Each end of a clear acrylic pressure tube needs a ring that a removable cover can seal against. The vehicle dives to 30 m, or 0.3 MPa outside. Measure from the sealing face.

The tube has a 180 bore, and its ends are turned to 198 outside over 16 mm. Its end stands 10 behind the sealing face. The covers have a pilot of 179.6, up to 7 deep, and eight M5 bolts on a 236 circle. The bolts pull 0.8 kN each into nuts with an 11.8 rim. The seal is an O-ring of 3.5 cord and 200 inside diameter. One cover is clocked by a 4 × 12 dowel at radius 109, midway between two bolts, which must stand 4.5 proud. Frame rails pass on both sides, 280 apart. Ten a year, all to one drawing.

Acrylic is the natural choice, because it can be cemented to the tube and expands with it. The ring is milled from cast plate whose faces stay as cast, so the cover lands on a smooth face. The O-ring seals on the groove's milled floor, though, so that floor must be finished to Ra 1.6 or better, with no tool marks across it.

It is 254 across and 25 thick. A socket 198.2 wide and 15 deep takes the tube's end, with 0.2 on the diameter for cement. The pressure's end load, 0.3 × π/4 × 200² = 9.4 kN, rests on the socket's floor at 9400 / 5340 = 1.8 MPa, and the cement needn't carry it.

The groove is 4.8 wide and 2.8 deep, which squeezes the cord by 20 %. It leaves 7.2 to the socket's corner. Under a nut the face sees 800 / 86 = 9 MPa. The dowel's hole is blind, 7.5 deep and outside the O-ring, so it opens no leak. It is 4.1 wide for glue, since a press fit could craze the acrylic.

CAD program (CadQuery, mm):

```python
"""Tube flange."""

import math
import cadquery as cq

CLEAR = {3: 3.4, 4: 4.5, 5: 5.5, 6: 6.6, 8: 9}  # clearance holes, ISO 273
TUBE_D = 200
TUBE_WALL = 10
BORE_D = TUBE_D - 2 * TUBE_WALL
FLANGE_D, FLANGE_T = 254, 25
TUBE_END_D = 198
SOCKET_DEEP = 15
CEMENT_GAP = 0.2
BOLT_CIRCLE, BOLTS = 236, 8
DOWEL_R = 109
DOWEL_TURN = 67.5
DOWEL_HOLE = (4.1, 7.5)
RING_D = 200
RING_GROOVE_W = 4.8
RING_GROOVE_DEEP = 2.8
EDGE = 0.5  # edge break and lead-in


def is_circle(edge, radius, z):
    return abs(edge.radius() - radius) < 0.01 and abs(edge.Center().z - z) < 0.01


DOWEL_AT = (DOWEL_R * math.cos(math.radians(DOWEL_TURN)), DOWEL_R * math.sin(math.radians(DOWEL_TURN)))

top = cq.Workplane("XY")

socket = (
    cq.Workplane("XY", origin=(0, 0, -FLANGE_T))
    .circle((TUBE_END_D + CEMENT_GAP) / 2)
    .extrude(SOCKET_DEEP)
)
ring_groove = (
    cq.Workplane("XY")
    .circle(RING_D / 2 + RING_GROOVE_W)
    .circle(RING_D / 2)
    .extrude(-RING_GROOVE_DEEP)
)

flange = (
    cq.Workplane("XY")
    .circle(FLANGE_D / 2)
    .circle(BORE_D / 2)
    .extrude(-FLANGE_T)
    .cut(socket)
    .cut(ring_groove)
)
flange = (
    flange.edges("%CIRCLE")
    .filter(
        lambda e: is_circle(e, BORE_D / 2, 0)
        or is_circle(e, (TUBE_END_D + CEMENT_GAP) / 2, -FLANGE_T)
    )
    .chamfer(EDGE)
)
flange = (
    flange.copyWorkplane(top)
    .polarArray(BOLT_CIRCLE / 2, 0, 360, BOLTS)
    .hole(CLEAR[5])
)
flange = (
    flange.copyWorkplane(top)
    .pushPoints([DOWEL_AT])
    .hole(DOWEL_HOLE[0], DOWEL_HOLE[1])
)

result = flange
```
